Adjustable throttle for the air cushion of a pneumatic cylinder; two per cylinder, 12,000 a year.

- It sits in a stepped hole. Depths are from the cover's outer side face.
- The hole is 4.8 mm in diameter to 8.4 deep, then M4 x 0.5 to 15.5 deep. The air hole, 2.0 mm, begins with a sharp edge at 20.5.
- An O-ring 3 x 1.05 seals it in the 4.8 bore.
- A retaining ring with a 3.3 mm opening lies 0.9 to 1.2 deep and must stop the part from being screwed out under pressure.
- The fitter sets it with a small screwdriver. It should go from shut to fully open in a few turns and stay below the face.
- Air at 0.8 MPa, with short peaks above that.

Everything is round and small, so this is an automatic-lathe part in free-cutting steel, nickelled against damp air.

The point does the metering. It tapers from 2.4 mm to under 1 mm over 4.8 mm of length, so each turn of the 0.5 mm thread changes the diameter at the seat by only 0.15 mm. From the middle setting it shuts about two turns in.

Two turns out, the shoulder of the 4.7 mm body meets the retaining ring. Only the 3 mm stub passes through that ring, and it carries a slot 1 mm wide and 0.9 deep. The stub is 1 mm long and ends 1.2 mm under the face in the middle setting, so backing out fully leaves it 0.2 mm under; one that ended only 0.3 mm deep would come 0.7 mm proud there, and miss the wish to stay below the face. Shut, it lies 2.2 mm deep, where a blade up to 3 mm wide still reaches it through the ring. There it has left the ring, and a 0.2 mm chamfer on its edge leads it back in.

The O-ring groove is 3.12 mm in diameter, leaving 0.84 mm for a 1.05 cord. That 20 % squeeze seals, and its friction holds the setting. A relief behind the thread lets the die run out, and a chamfer at its front lets it start.

The model, in build123d:

```python
"""Cushion needle 25."""

from collections import namedtuple
from math import sqrt
from types import SimpleNamespace
from build123d import *

Thread = namedtuple("Thread", "d pitch drill")
M3, M4, M5, M6 = Thread(3, 0.5, 2.5), Thread(4, 0.7, 3.3), Thread(5, 0.8, 4.2), Thread(6, 1, 5)
M2_5, M4_FINE = Thread(2.5, 0.45, 2.05), Thread(4, 0.5, 3.5)
RP_8, RP_16 = Thread(9.73, 0.907, 8.6), Thread(7.72, 0.907, 6.6)
SIZES = dict(
    bore=(25, 16),
    axis_z=(20, 14),
    dead_length=(220, 160),  # overall length less the stroke
    # Tube
    tube_w=(46, 32),
    tube_h=(38.5, 26),
    tube_floor=(0.8, 0.5),  # the tube clears the mounting face
    sole=((5, 14, 1.2), (3.5, 9.7, 0.8)),  # relief in the underside: from x, to x, depth
    foot_groove=((4, 3), (2.8, 2.2)),  # for side supports: lower edge, depth
    switch_groove=((21.5, 4.2, 3), (14.6, 4.2, 3)),  # for 4 mm round switches: height, diameter, mouth
    lead_groove=((15, 4.2, 3), (10, 2.4, 1.8)),
    shoulder=((26, 29.5), (18.2, 19.2)),  # height at the side and at the waist
    flange_w=(40, 28),
    flange_edge=(2.5, 1.5),
    undercut=(3, 2),  # 45 degree face for the adjuster's clamps
    land=(1.6, 1.5),
    recess_w=(15.4, 9.4),
    seat_z=(36.3, 24.4),  # the dust band lies here
    magnet_strip=((3, 1.2), (1.8, 1)),
    slot_w=(4.4, 3.4),
    slot_step=((3.2, 0.4, 1.5), (2.45, 0.2, 0.8)),  # half width, foot and roof above the bore
    slot_lead=((0.2, 0.5), (0.15, 0.3)),  # leads the belt's legs into the slot: width, height
    passage=((14.5, 10, 4.5), (9.5, 6.8, 3)),  # x, z, diameter
    tie_thread=(M4, M3),
    tie_length=(35, 25),
    tie_top=((13, 32), (9, 21.3)),
    tie_bottom_z=(4.3, 3.2),
    # Seal belt and dust band but for the band's width
    belt_w=(9.2, 6.6),
    belt_web=((1.6, 2), (1, 1.3)),  # thickness at the legs and at its crown
    belt_h=(2.8, 1.6),
    belt_leg=(0.8, 0.6),
    leg_tip=((0.3, 0.5), (0.3, 0.35)),  # taper: width, height
    belt_wave=((-8.2, 20, 25, 57), (-5.4, 20, 16, 42.5)),  # rise, angle, radius, reach
    band_w=(14.6, 8.6),
    band_wave=((8.6, 12, 50), (6, 12, 40)),  # rise, angle, radius
    band_tuck=(11, 9),  # length inside each head cover
    # Head cover
    cover_l=(30, 20),
    cover_w=(53, 37),
    cover_h=(39, 27),
    crown_h=(40.5, 28),
    crown_w=(26, 16),
    mount_x=(21, 15),
    mount_in=(7, 3.5),
    mount_d=(5.6, 3.5),
    mount_sink=((9, 5.5), (6, 3.5)),
    foot_thread=((M6, 9.5, 5), (M5, 10, 16.5)),  # mounting from below: thread, depth, y
    set_screw=((M3, 4), (M2_5, 3)),  # thread, length
    band_screw=((5.5, 5), (2.5, 5)),  # x, y
    belt_screws=((17, 25), (15,)),
    spigot_l=(9, 7),
    tunnel_drop=(1.2, 0.9),  # floor of the belt's tunnel under the top of the bore
    port=((RP_8, 7.5), (M5, 5)),  # thread, depth
    bottom_port=((RP_16, 7.5), (M5, 5)),
    port_y=(14, 10.3),
    port_z=((26, 9), (18, 6)),  # this end's chamber, the far chamber: fittings with 14 and 10 mm hexagons turn side by side
    gallery_z=(20, 15.5),
    end_port_x=(12, 8.5),
    bottom_port_x=(9, 6.5),
    duct_d=(4, 2.5),
    passage_ring=((5, 1.2), (3, 1)),
    pockets=(  # face, cover, two centres (x toward the ports, z or y), width, depth
        [("end", "both", (-12, 9), (-12, 22.5), 7.5, 10.5), ("end", "near", (11.5, 20), (12, 22.6), 7.5, 12), ("end", "far", (12, 9), (12, 22.5), 7.5, 12),
         ("end", "near", (-3, 11.2), (3, 11.2), 3.6, 18), ("end", "far", (-3, 11.2), (0.5, 11.2), 3.6, 18), ("end", "near", (10.5, 18), (14.3, 18), 4.4, 20),
         ("base", "both", (-20.5, 13.5), (-20.5, 14.5), 7, 31), ("base", "both", (-12, 5.2), (-8.6, 5.2), 6, 24),
         ("base", "near", (7, 4.6), (7, 7), 5.8, 15), ("base", "far", (7, 4.5), (7.5, 13), 5.8, 15), ("base", "far", (8, 11), (8, 13), 4.6, 19.5), ("base", "far", (21.2, 13), (21.2, 15), 6, 19),
         ("seat", "both", (12.3, 31.2), (14, 32.2), 6, 12), ("seat", "both", (-12.3, 31.2), (-14, 32.2), 6, 12), ("seat", "both", (17, 26.2), (18, 26.2), 4, 7),
         ("seat", "both", (17.8, 36.3), (18.3, 36.3), 2.4, 11), ("seat", "both", (-17.8, 36.3), (-18.3, 36.3), 2.4, 11), ("seat", "both", (-19, 17.5), (-18.5, 25), 6, 8),
         ("spigot", "both", (5.4, 25.2), (4.6, 25.9), 3.6, 15), ("spigot", "both", (-0.5, 12.5), (0.5, 12.5), 3.6, 15)],
        [("end", "both", (-8, 6), (-8, 14), 5.5, 5.5), ("end", "near", (7.2, 14.6), (8.2, 14.6), 4.4, 6.5), ("end", "far", (8, 6), (8, 14), 5.5, 6.4),
         ("base", "both", (-13.8, 4.5), (-13.8, 9.5), 5, 20), ("base", "both", (-7.5, 3.8), (-5.4, 3.8), 4.2, 16), ("base", "both", (5, 3.6), (5, 6), 3.6, 10),
         ("base", "far", (14.4, 4), (14.4, 9.5), 4.2, 9.5), ("end", "both", (-1.5, 9.5), (1.5, 9.5), 3.4, 10)]),
    # Air cushion
    boss_d=(8, 6),
    boss_bore=(4.2, 2.4),
    boss_l=(21, 17),
    boss_root=(9, 7.5),
    boss_ring=((5.8, 0.9), (3.8, 0.9)),
    bleed=((8, 2, 5), (5, 1.2, 2.8)),  # x, diameter, and the spot face that lets air past the piston's land
    needle_y=(4.5, 4),
    needle_body=((2.2, 7), (2, 5.6)),  # depths under the cover's side face
    needle_thread_end=(14, 11),
    needle_cone=((18.2, 23), (12, 16.5)),
    needle_seat=((20.5, 2), (14.6, 1.5)),  # depth, diameter
    # Table and yoke
    table_l=(110, 80),
    table_w=(42, 30),
    table_h=(54, 37),
    table_gap=(1, 0.8),
    load_holes=((30, 60, M5, 9), (20, 40, M4, 6)),
    bracket_hole=((46.7, M5, 9, 10, 2), (32.5, M4, 5, 6.5, 1)),  # floating bracket: height, thread, depth, counterbore
    top_cover_w=(19, 13),
    top_cover_h=(3.8, 3),
    channel_floor=(43.5, 29.2),
    neck_w=(3.6, 2.7),
    barrel=((23.5, 14, 60), (15, 8.5, 42)),  # outside, bore, length
    bearing=((10.5, 16, 40.6), (6.6, 10.4, 27.9)),  # from x, to x, top
    wiper_x=(19.1, 13.1),
    roller=((6, 7), (4, 4)),
    roller_pin=((3, 12), (1.5, 6)),
    separator_l=(11, 8),
    peg=((36.5, 2, 4), (24.3, 1.5, 3)),  # height, diameter, length
    # Piston
    head_l=(9, 7),
    stem_d=(18, 11.3),
    plug_l=(14, 10),
    cross_pin=((3, 22, 1.2), (2, 14, 1)),  # diameter, length, drop under the axis
    piston_seal=((19, 3.2), (12, 2.5)),  # bore, width
    cushion_seal=((12, 3), (9, 2.3)),  # outside, width
    wear_land=(7, 5.5),
    wear_lug=((3, 2), (3, 1.5)),  # keys the wear ring to the barrel: width, length
    magnet=((7, 6, 1.5), (5, 4, 1)),  # length, width, thickness
    # Table end cover
    end_screw=((15.5, 46.7, M4, 12), (11, 32.2, M3, 10)),
    end_sink=((9.3, 3), (6.2, 2)),
    spacer_d=(6, 4.6),
    centre_hole=(6, 4.3),
    key=((5, 20, 3), (4, 14, 4)),  # height, length, thickness
    scraper_ears=((18.4, 39.4, 42.4), (12, 26.8, 28.6)),  # width, underside, top
)
B25, B16 = (SimpleNamespace(**{name: pair[k] for name, pair in SIZES.items()}) for k in (0, 1))
OVERTRAVEL = 0.4  # at each end: the stroke's tolerance is +1.8/0
END_COVER_T = 6
SQUEEZE = 0.8  # depth of an O-ring's seat over its cord
PLAY = 0.1  # on each side of a moulded piece
NEEDLE_BORE, NEEDLE_RING, NEEDLE_STUB, NEEDLE_SLOT = 4.8, (3, 1.05), 3, (1, 0.9)
CAP_HEADS = {3: (5.5, 3, 2.5), 4: (7, 4, 3)}  # ISO 4762: diameter, height, key
for s in (B25, B16):
    s.radius = s.bore / 2
    s.bore_top = s.axis_z + s.radius
    s.lip_z = s.axis_z + sqrt(s.radius**2 - (s.belt_w / 2) ** 2)
    s.land_x = s.flange_w / 2 - s.land
    s.spigot_d = s.bore - 0.1
    s.piston_face = s.dead_length / 2 - s.cover_l - s.spigot_l - OVERTRAVEL
    s.head_back = s.piston_face - s.head_l
    s.yoke_l = s.table_l - 2 * END_COVER_T
    s.neck_end = s.barrel[2] / 2
    s.pin_y = s.neck_end - s.plug_l / 2
    s.roller_z = s.seat_z + s.band_wave[0] - s.roller[0] / 2
    s.ties = [(-s.tie_top[0], s.tie_top[1]), s.tie_top, (0, s.tie_bottom_z)]
    s.tie_sink = (CAP_HEADS[s.tie_thread.d][0] + 0.5, CAP_HEADS[s.tie_thread.d][1] + 0.4)
    s.duct_z = s.port_z[0] - (s.port[0].drill - s.duct_d) / 2 + 0.1
    s.magnet_y = s.head_back - s.magnet[0] / 2 - PLAY
    s.waist_r = s.radius - 0.55
LOW = (Align.CENTER, Align.CENTER, Align.MIN)


def outline(points, plane=Plane.XY, radius=0):
    with BuildSketch(plane) as sketch:
        with BuildLine():
            FilletPolyline(*points, radius=radius, close=True) if radius else Polyline(*points, close=True)
        make_face()
    return sketch.sketch


def needle_profile(s):
    """(diameter, depth under the cover's side face) from the slotted stub to the point. About two turns in it shuts, and about two turns out it meets its retaining ring,
    with the stub still under the face. The stub's chamfer leads it back into the ring."""
    (body_from, body_to), (cone_from, tip) = s.needle_body, s.needle_cone
    body, middle, stem = NEEDLE_BORE - 0.1, sum(s.needle_body) / 2, s.needle_seat[1] + 0.4
    groove, relief = NEEDLE_BORE - 2 * SQUEEZE * NEEDLE_RING[1], M4_FINE.d - 0.8
    return [(NEEDLE_STUB - 0.4, body_from - 1), (NEEDLE_STUB, body_from - 0.8), (NEEDLE_STUB, body_from), (body, body_from), (body, middle - 0.75), (groove, middle - 0.75), (groove, middle + 0.75), (body, middle + 0.75),
            (body, body_to - 0.3), (M4_FINE.d, body_to), (relief, body_to), (relief, body_to + 1), (M4_FINE.d, body_to + 1), (M4_FINE.d, s.needle_thread_end - 0.4),
            (relief, s.needle_thread_end), (stem, s.needle_thread_end), (stem, cone_from), (stem / 2.5, tip)]


s = B25

profile = [(d / 2, depth) for d, depth in needle_profile(s)]
with BuildPart() as needle:
    revolve(outline([(0, profile[0][1]), *profile, (0, profile[-1][1])], Plane.XZ), Axis.Z)
    with Locations((0, 0, profile[0][1])):
        Box(2 * NEEDLE_STUB, *NEEDLE_SLOT, align=LOW, mode=Mode.SUBTRACT)

result = needle.part
```
